Where a dust bin meets a fan's duct, the joint must hold a suction of about 0.7 kPa.
- Both openings are 56 × 6 mm and face each other.
- The duct's end offers a flat land about 3 mm wide round its opening. The bin's wall is flat.
- The gap between the two faces is 2.7 mm, give or take a few tenths.
- The bin is lifted straight up, along the joint, each time it is emptied. The seal stays on the duct and must not hold the bin back.
- Indoor air, some fine dust.
- 200,000 a year.

The gap varies by a few tenths and the bin slides along the seal, so it has to be soft and well squeezed. I use self-adhesive EPDM foam with mostly closed cells, 4 mm thick. The usual soft polyurethane foam has open cells, and at this squeeze air would leak through a web of 3 mm. The grade must be a soft one, at most 5 kPa when pressed by a third: over the frame's 400 mm² that is a push of 2 N. In a gap of 2.7 it is pressed by a third, so it still touches when the gap opens by half a millimetre, and it is too soft to clamp the bin.

The shape is a frame, 62 × 12 outside, with a 56 × 6 window that leaves the air's way clear. Its web of 3 mm uses the whole land. A flat frame of one thickness is cut from sheet with a steel-rule die, and its adhesive side goes on the duct.

The part in build123d (millimetres):

```python
"""Duct gasket. Drawn at its free thickness: the duct's end and the bin squeeze it by a third."""

import math
from build123d import *

ADD = Mode.ADD
DRAFT = 1
DUCT_Z = (38.7, 44.7)
DUCT_HALF = 28
GASKET_WEB = 3


def blocks(spots, w, h, r=0):
    with BuildSketch() as sketch:
        with Locations(*spots):
            RectangleRounded(w, h, r) if r else Rectangle(w, h)
    return sketch.sketch


def grown(shape, by):
    with BuildSketch() as sketch:
        add(shape)
        if by:
            offset(amount=by)
    return sketch.sketch


def prism(sketch, z0, z1, angle=DRAFT, r=0):
    """The sketch at z0, drawn to z1 and narrowing on the way by the draft angle; r rounds its edges at z1."""
    way, solids = math.copysign(1, z1 - z0), []
    for face in sketch.faces():
        with BuildPart() as one:
            extrude(Pos(0, 0, z0) * face, abs(z1 - z0), dir=(0, 0, way))
            if angle:
                draft([f for f in one.faces() if abs(f.normal_at().Z) < 0.5], Plane((0, 0, z0), z_dir=(0, 0, way)), angle)
            if r:
                fillet(one.edges().group_by(Axis.Z)[-1 if way > 0 else 0], r)
        solids.append(one.part.solid())
    return Part(solids)


def pad(sketch, z0, z1, angle=DRAFT, mode=ADD, r=0):
    add(prism(sketch, z0, z1, angle, r), mode=mode)


window = blocks([(0, 0)], 2 * DUCT_HALF, DUCT_Z[1] - DUCT_Z[0], 0.5)
with BuildPart() as gasket:
    pad(grown(window, GASKET_WEB) - window, 0, 4, 0)

result = gasket.part
```
